A micro servo's own horn is too short for our steering links, so it needs a bar on top that carries them. Datum: the servo's axis at the horn's upper face, in mm.

The horn has two arms across the bike, 32 over the ends and 1.5 thick. It tapers from 7 wide at the middle to 4 at the tips, with 1.3 holes at 10 to each side. A 2.2 screw goes down through the middle into the servo's shaft.

The link balls must sit 19.5 to each side and 7 ahead, with their undersides 2.5 above the datum. They are on M2 × 10 screws and are 4 high; the nuts are 1.6.

The mount below ends 5.5 under the datum. Battery leads cross 2.9 above it, from 3.8 behind the axis.

The bar swings 30° each way. Torque reaches 0.18 N m, and one link may take it all. Quantity: 200 yearly.

The torque should go into the horn's arms and not into its centre screw, so the bar sits over the horn in a groove 1 mm deep with 0.1 mm of play on each side. Two countersunk 1.7 mm screws, 10 mm from the axis, hold it on the arms.

It is a solid PLA print, lying on its underside. The groove's roof is bridged, and the screw holes in it begin as a slot and then a square, so that they print cleanly.

The bar is 2.2 mm thick, 1.2 mm of it above the horn. That keeps its top 1.7 mm under the battery leads. Only its ends are thicker, 3.5 mm, to raise the balls to their height. With ball and nut that makes 9.1 mm of the 10 mm screws.

The ends sweep forward to the 7 mm asked. With the bar centred, a single link pulls with 0.18 / 0.0195 = 9.2 N. The links run straight ahead, so at 30° one ball's lever shrinks to 19.5 cos 30° − 7 sin 30° = 13.4 mm, and its link pulls with 0.18 / 0.0134 = 13.4 N, which is still light work for this section.

The model, in CadQuery:

```python
"""Servo crossbar. Keyed on the servo's horn by a groove that is open at both ends, and screwed to its arms.
Its ends are swept forward like those of the steering arm, to which the links lead, so that two links don't bind.
Origin: on the servo's axis at the bar's underside, 1 below the horn's upper face; y points rearward and z up."""

from math import acos, atan2, cos, dist, sin
import cadquery as cq

M2_CLEAR = 2.4
PRINT_PLAY = 0.2  # in all, half of it on each side of what drops into a printed pocket
LAYER = 0.2  # a hole in a printed bridge begins as a slot and then a square, each this deep
PIN_X, PIN_AHEAD = 19.5, 7  # the steering arm at the links' far ends carries its pins alike, so that the two links form a parallelogram
HORN_HUB_D = 7
HORN_ARM = 14
HORN_TIP_D = 4
HORN_SCREW_X = 10
HORN_SCREW_D = 1.7
HORN_SCREW_HEAD = 3
CROSSBAR_T, CROSSBAR_POCKET, CROSSBAR_END_T = 2.2, 1, 3.5
PITCH = 2.54
SIDES = (-1, 1)


def row(centre, count, along, pitch=PITCH):
    """Places of a row of pins, along "x" or "y"."""
    steps = [(k - (count - 1) / 2) * pitch for k in range(count)]
    return [(centre[0] + s, centre[1]) if along == "x" else (centre[0], centre[1] + s) for s in steps]


def span(u0, u1, v0, v1):
    """Corners of a rectangle."""
    return [(u0, v0), (u1, v0), (u1, v1), (u0, v1)]


def tangent(a, b):
    """Ends of the outer tangent from circle a to circle b, each (u, v, radius), going anticlockwise."""
    turn = atan2(b[1] - a[1], b[0] - a[0]) - acos((a[2] - b[2]) / dist(a[:2], b[:2]))
    return [(c[0] + c[2] * cos(turn), c[1] + c[2] * sin(turn)) for c in (a, b)]


def band(*circles):
    """The outline of a band drawn anticlockwise round circles; radius 0 is a corner."""
    runs = [tangent(a, b) for a, b in zip(circles, circles[1:] + circles[:1])]
    outline = cq.Workplane("XY").moveTo(*runs[0][0])
    for run, following in zip(runs, runs[1:] + runs[:1]):
        outline = outline.lineTo(*run[1])
        if dist(run[1], following[0]) > 1e-6:
            outline = outline.tangentArcPoint(following[0], relative=False)
    return outline.close()


def horn_outline(play=0):
    tip = HORN_TIP_D / 2 + play
    return band((-HORN_ARM, 0, tip), (0, 0, HORN_HUB_D / 2 + play), (HORN_ARM, 0, tip), (0, 0, HORN_HUB_D / 2 + play))


def groove(depth):
    """The horn's groove, open at both ends, from the underside up."""
    body = horn_outline(PRINT_PLAY / 2).extrude(depth)
    for side in SIDES:
        corners = span(*sorted((side * (HORN_SCREW_X + 2), side * PIN_X)), -(HORN_TIP_D + PRINT_PLAY) / 2, HORN_HUB_D)
        body = body.union(cq.Workplane("XY").polyline(corners).close().extrude(depth))
    return body


pins, screws = row((0, -PIN_AHEAD), 2, "x", 2 * PIN_X), row((0, 0), 2, "x", 2 * HORN_SCREW_X)
bar = (
    band((*pins[0], 3), (*pins[1], 3), (*screws[1], 3.9), (0, 0, 5.1), (*screws[0], 3.9))
    .extrude(CROSSBAR_T)
    .pushPoints(pins)
    .circle(2.5)
    .extrude(CROSSBAR_END_T)
    .pushPoints(pins)
    .circle(1.1)
    .cutBlind(CROSSBAR_END_T)
    .cut(groove(CROSSBAR_POCKET))
)
for depth, across in ((LAYER, 2 * HORN_HUB_D), (2 * LAYER, M2_CLEAR)):
    step = (
        cq.Workplane("XY", origin=(0, 0, CROSSBAR_POCKET))
        .pushPoints([(0, 0), *screws])
        .rect(M2_CLEAR, across)
        .extrude(depth)
        .intersect(groove(CROSSBAR_T))
    )
    bar = bar.cut(step)

result = (
    bar.pushPoints([(0, 0)])
    .circle(M2_CLEAR / 2)
    .cutBlind(CROSSBAR_T)
    .copyWorkplane(cq.Workplane("XY", origin=(0, 0, CROSSBAR_T)))
    .pushPoints(screws)
    .cskHole(HORN_SCREW_D + 0.3, HORN_SCREW_HEAD, 90)
)
```
